On an underwater work vehicle, a rigid line joins an arm's oil supply valve to a quick coupling, where the crew can connect a tool or a deck pump. Both ends are twin-ferrule sockets for 9.525 mm tube, 14 mm deep, and their axes lie in one plane. Take the bottom of the valve's socket as origin, with x pointing out of it: the bottom of the coupling's socket lies at x 33.1, y 48.4 mm, and the line must enter it heading 105° from x. The oil is at 207 bar, the outside is sea water, and nothing moves in service. Twelve are needed a year.

The sockets fix the outside diameter and both end directions, which leaves wall, bend and material to choose. Seamless 316 tube suits ferrules, and its open surface resists sea water well enough. In the crevices under the two nuts it can still pit, so the line must be rinsed with fresh water after each dive, looked over there at each service, and replaced if it shows pits.

With a 1.2 mm wall the bore is 7.1 mm, and 207 bar gives a peak hoop stress of about 73 MPa, far below the roughly 205 MPa yield of annealed 316.

One bend of 105° joins the two axes. Its radius is 20 mm on the centreline. That leaves 20 mm of straight tube at the valve, of which 14 mm sits in the socket and 6 mm stays clear of the ferrules. At the coupling the straight is 24 mm. A 25 mm radius would already start inside the valve's socket. The tube is bent once and passivated, with no welds or brazed ends to corrode.

CAD program (build123d, mm):

```python
"""Short valve tube."""

from math import cos, radians, sin, tan
from build123d import *

VALVE_TILT = 15
VALVES_AT = {"Long valve tube": (216, 190, 92), "Short valve tube": (284, 122, 24)}  # each arm's return and supply valve: its place on the stand, and the drop of its tube
VALVE_TUBE = 9.525
VALVE_TUBE_WALL = 1.2
VALVE_TUBE_R = 20
VALVE_TUBE_LEAD = 20


def polar(r, angle, centre=(0, 0)):
    return centre[0] + r * cos(radians(angle)), centre[1] + r * sin(radians(angle))


def disc(d, at=(0, 0), bore=0):
    with BuildSketch() as sketch, Locations(at):
        Circle(d / 2)
        if bore:
            Circle(bore / 2, mode=Mode.SUBTRACT)
    return sketch.sketch


TUBE_BEND = 90 + VALVE_TILT
TUBE_KNEE = (VALVE_TUBE_LEAD + VALVE_TUBE_R * tan(radians(TUBE_BEND / 2)), 0)


def tube_end(name, past=0):
    return polar(TUBE_KNEE[0] - VALVE_TUBE_LEAD + VALVES_AT[name][2] + past, TUBE_BEND, TUBE_KNEE)


name = "Short valve tube"

with BuildPart() as tube:
    with BuildLine() as path:
        FilletPolyline((0, 0), TUBE_KNEE, tube_end(name), radius=VALVE_TUBE_R)
    sweep(Plane.YZ * disc(VALVE_TUBE, bore=VALVE_TUBE - 2 * VALVE_TUBE_WALL), path.wire())

result = tube.part
```
